- Carries the front castor of a three-wheeled sand rover.
- Datum: the frame's flat front face, on its middle line, level with the castor's seat; y forward, z up.
- Two cross rails run along x in that face: one from z = -13 to 7, one from z = 67 to 87 mm. Each has a slot for M4 nuts at mid-height.
- Castor: swivel axis at y = 74, head Ø50 mm, M10 stem 25 mm long pointing up.
- The wheel's contact with the ground circles the axis at 36 mm. The wheel's top is 28 mm below the datum.
- Load: 162 N upward at the contact, in any direction of swivel.
- Outdoors on dry sand and gravel.
- Quantity: 20 a year.

The worst case is the wheel swung fully ahead, with its contact 110 mm from the frame. A bracket on one rail alone would twist it, so the plate bridges both rails and turns the moment into a push above and a pull below.

It is one piece of 5 mm 5052, laser-cut, bent, drilled and powder-coated. The 56 mm tongue bends forward with a 6.5 mm inner radius. Above the bend, 162 x 107.5 = 17.4 N m acts on 233 mm³: 75 MPa, against a yield near 190.

The tongue starts at the lower rail's height, so that rail's screws need metal beside it. Two wings reach down past the bend, with their holes at x = ±42 mm. Slots 5 mm wide with round ends part them from the tongue and let it bend freely. The upper screws sit at x = ±12 mm. The tongue's end is rounded to 25 mm round the castor's head and has a 10.5 mm hole for the stem.

The part in CadQuery (millimetres):

```python
"""Castor bracket. Origin: the front rails' face, level with the castor's seat. The plate bridges both rails, and its tongue is bent forward."""

import cadquery as cq

CLEAR = {3: 3.4, 4: 4.5, 5: 5.5, 10: 10.5}
CORNER_R = 3
PROFILE = 20
LONG_RAIL = 300
CORNER_POST = 100
CLEARANCE = 75
HALF = PROFILE / 2
RAIL_Y = (HALF, LONG_RAIL + 3 * HALF)
RAIL_Z = (CLEARANCE + HALF, CLEARANCE + CORNER_POST + 3 * HALF)
CAGE_TOP = RAIL_Z[1] + HALF
CAGE_FRONT = RAIL_Y[1] + HALF
RAISED_Z = RAIL_Z[0] + 40  # the castor's wheel swings under the lower front rail
CASTOR_Y = 414  # the swivel axis
BRACKET_W, BRACKET_T, BRACKET_BEND_R = 56, 5, 6.5
BRACKET_WING, BRACKET_SHOULDER, BRACKET_FIX_X = 51, (25, 48), (42, 12)  # screws into the raised and the top rail
CASTOR_H = 128  # height from the floor to the head's top
CASTOR_HEAD = 50  # swivel head diameter
CASTOR_STEM = 10  # stem diameter
SIDES = (1, -1)

BRACKET_HOLES = [(s * x, z - CASTOR_H) for x, z in zip(BRACKET_FIX_X, (RAISED_Z, RAIL_Z[1])) for s in SIDES]

half, t, ahead = BRACKET_W / 2, BRACKET_T, CASTOR_Y - CAGE_FRONT
top, low, relief = CAGE_TOP - CASTOR_H, RAISED_Z - HALF - CASTOR_H, 1.5 * t + BRACKET_BEND_R
front = ahead + CASTOR_HEAD / 2
wing = [(half, relief), (half + t, relief), (half + t, low), (BRACKET_WING, low), (BRACKET_WING, BRACKET_SHOULDER[0]), (half, BRACKET_SHOULDER[1])]

plate = (
    cq.Workplane("YZ")
    .polyline([(0, 0), (front, 0), (front, t), (t, t), (t, top), (0, top)])
    .close()
    .extrude(half, both=True)
    .edges(cq.selectors.NearestToPointSelector((0, t, t)))
    .fillet(BRACKET_BEND_R)
    .edges(cq.selectors.NearestToPointSelector((0, 0, 0)))
    .fillet(BRACKET_BEND_R + t)
    .edges("|Z and >Y")
    .fillet(CASTOR_HEAD / 2)
    .edges("|Y and >Z")
    .fillet(CORNER_R)
)

reliefs = (
    cq.Workplane("XZ")
    .pushPoints([(s * (half + t / 2), relief) for s in SIDES])
    .circle(t / 2)
    .extrude(-t)
)
wings = (
    cq.Workplane("XZ")
    .polyline(wing + [(-x, z) for x, z in wing[::-1]])
    .close()
    .extrude(-t)
    .edges("|Y")
    .filter(lambda e: e.Center().z < 0 or abs(e.Center().x) > half + 2 * t)
    .fillet(CORNER_R)
    .cut(reliefs)
)

result = (
    plate.union(wings)
    .copyWorkplane(cq.Workplane("XZ"))
    .pushPoints(BRACKET_HOLES)
    .circle(CLEAR[4] / 2)
    .cutBlind(-t)
    .copyWorkplane(cq.Workplane("XY"))
    .pushPoints([(0, ahead)])
    .circle(CLEAR[CASTOR_STEM] / 2)
    .cutBlind(t)
)
```
